Wanted: the strip that clamps a squeegee's rubber blade against its curved wall.

Measured from the wall's centre of curvature and from the floor:
- The blade's outer face has a radius of 666 mm. It spans ±46°, and the blade is 59 mm high and 3 mm thick.
- Six M5 wing screws, 43 mm above the floor, at ±9°, ±26° and ±43°.
- The wall behind the blade reaches from 24 to 62 mm above the floor.

The blade trails outward over the strip's lower edge as the machine moves, and must be held evenly along its whole length. Cleaners take the strip off with bare hands to change the blade. It lives in dirty water and detergent. One per machine, 300 a year.

Bare hands and long edges settle the stock: round-edge flat bar in 304 stainless, 30 × 2 mm, which needs no deburring along its metre of length. It is rolled to an inside radius of 666 mm and drilled, so it lies on the blade before any screw is tight. The bar is smooth only along its length: sawn and drilled, it has four square corners, two sharp ends and twelve sharp rims that can cut a bare hand. So the end corners are rounded to 3 mm, the edges of the ends to 0.5 mm like the bar's own, and both rims of each hole are broken by 0.3 mm.

At 30 mm high and centred on the screws, it presses the blade from 28 to 58 mm above the floor, with the wall behind it all the way. The lowest 28 mm of rubber stay free to bend. It spans ±44.5°, which puts the ends 17 mm beyond the last screws and just short of the blade's own ends. The holes are 7 mm for M5 screws, so a long rolled strip still finds all six threads.

CAD program (CadQuery, mm):

```python
"""Rear strap."""

import cadquery as cq

REARWARD = (1, 0, 0)
BEAM_R = 658
BEAM_ANGLE = 46
BEAM_WALL, BLADE_T, STRAP_T, STRAP_H, STRAP_Z = 5, 3, 2, 30, 43
BEAM_SCREWS = (-43, -26, -9, 9, 26, 43)


def arc_strip(radius, thickness, angle, z0, z1, screws, hole, edge):
    """A strip rolled round the z axis, with radial holes at STRAP_Z; its corners and holes are made safe for hands too."""
    strip = (
        cq.Workplane("XZ")
        .moveTo(radius, z0)
        .rect(thickness, z1 - z0, centered=False)
        .revolve(2 * angle, (0, 0), (0, 1))
        .rotate((0, 0, 0), (0, 0, 1), -angle)
    )
    # first the four end corners, then the edges all round both faces
    strip = strip.edges("%LINE and #Z").fillet(STRAP_CORNER)
    strip = strip.faces().sort(lambda f: f.Area())[-2:].edges().fillet(edge)

    def at_screws(*tools):
        return cq.Workplane("XY").newObject(
            [tool.rotate(cq.Vector(0, 0, 0), cq.Vector(0, 0, 1), a) for a in screws for tool in tools]
        )

    bore = cq.Solid.makeCylinder(
        hole / 2, thickness + 4, cq.Vector(radius - 2, 0, STRAP_Z), cq.Vector(*REARWARD)
    )
    strip = strip.cut(at_screws(bore))

    # both rims of each hole
    inner_rim = cq.Solid.makeCone(
        hole / 2 + 3 * EDGE_BREAK,
        hole / 2 - EDGE_BREAK,
        4 * EDGE_BREAK,
        cq.Vector(radius - 2 * EDGE_BREAK, 0, STRAP_Z),
        cq.Vector(*REARWARD),
    )
    middle = radius + thickness / 2
    outer_rim = inner_rim.rotate(cq.Vector(middle, 0, 0), cq.Vector(middle, 0, 1), 180)
    return strip.cut(at_screws(inner_rim, outer_rim))


STRAP_EDGE = 0.5  # the straps are handled at each change of blades, and are rolled from round-edge flat bar
STRAP_CORNER, EDGE_BREAK = 3, 0.3  # the radius of their end corners, and the chamfer on the rims of their holes
STRAP_SPAN = (STRAP_Z - STRAP_H / 2, STRAP_Z + STRAP_H / 2)

result = arc_strip(BEAM_R + BEAM_WALL + BLADE_T, STRAP_T, BEAM_ANGLE - 1.5, *STRAP_SPAN, BEAM_SCREWS, 7, STRAP_EDGE)
```
